When a rubber hardness gauge is lifted off the sample, a spring drives its 4 mm spindle back outward over 2.5 mm, with a force that falls from 7.8 to 0.4 N, and a ring on the spindle must stop it at the same place every time. The ring lands on the flat end of a stem, 4.5 mm inside and 7.8 mm outside diameter; 2.5 mm behind that face an M2 guide pin screws into the spindle, and its 3 mm body starts at a flat shoulder 3 mm from the spindle's axis. Neighbouring parts limit the ring to 7.5 mm in diameter, and the yearly need is 3,000.

The rest position is the gauge's zero, so the ring needs a square face and must not shift on the spindle. The blow is small: on average 4.1 N over 2.5 mm, or about 10 N mm. C360 brass is enough, turned from bar, then milled for the pin and tumbled.

The outside is 7 mm. Against the stem's 4.5 mm bore that leaves a landing 1.25 mm wide all round. The bore is 4 mm, a close slide on the spindle.

The guide pin also fixes the ring, so no second screw is needed. A 2.2 mm hole through one wall passes its M2 thread, and a 3.05 mm spot face, 0.5 mm deep, takes its shoulder. Over that width the round surface falls away by 0.35 mm, so 0.5 mm gives a complete flat, with 1 mm of brass left under it to be clamped.

A length of 5 mm puts the pin in the middle and leaves about 1 mm beside the spot face at each end.

The part in CadQuery (millimetres):

```python
"""Stop ring."""

import cadquery as cq

SPINDLE_D = 4
RING_D, RING_L, RING_SPOT, RING_HOLE = 7, 5, 0.5, 2.2
GUIDE_W = 3.05

result = (
    cq.Workplane("XY")
    .circle(RING_D / 2)
    .circle(SPINDLE_D / 2)
    .extrude(RING_L)
    .copyWorkplane(cq.Workplane("XZ", origin=(0, -RING_D / 2, RING_L / 2)))
    .pushPoints([(0, 0)])
    .cboreHole(RING_HOLE, GUIDE_W, RING_SPOT, RING_D / 2)
)
```
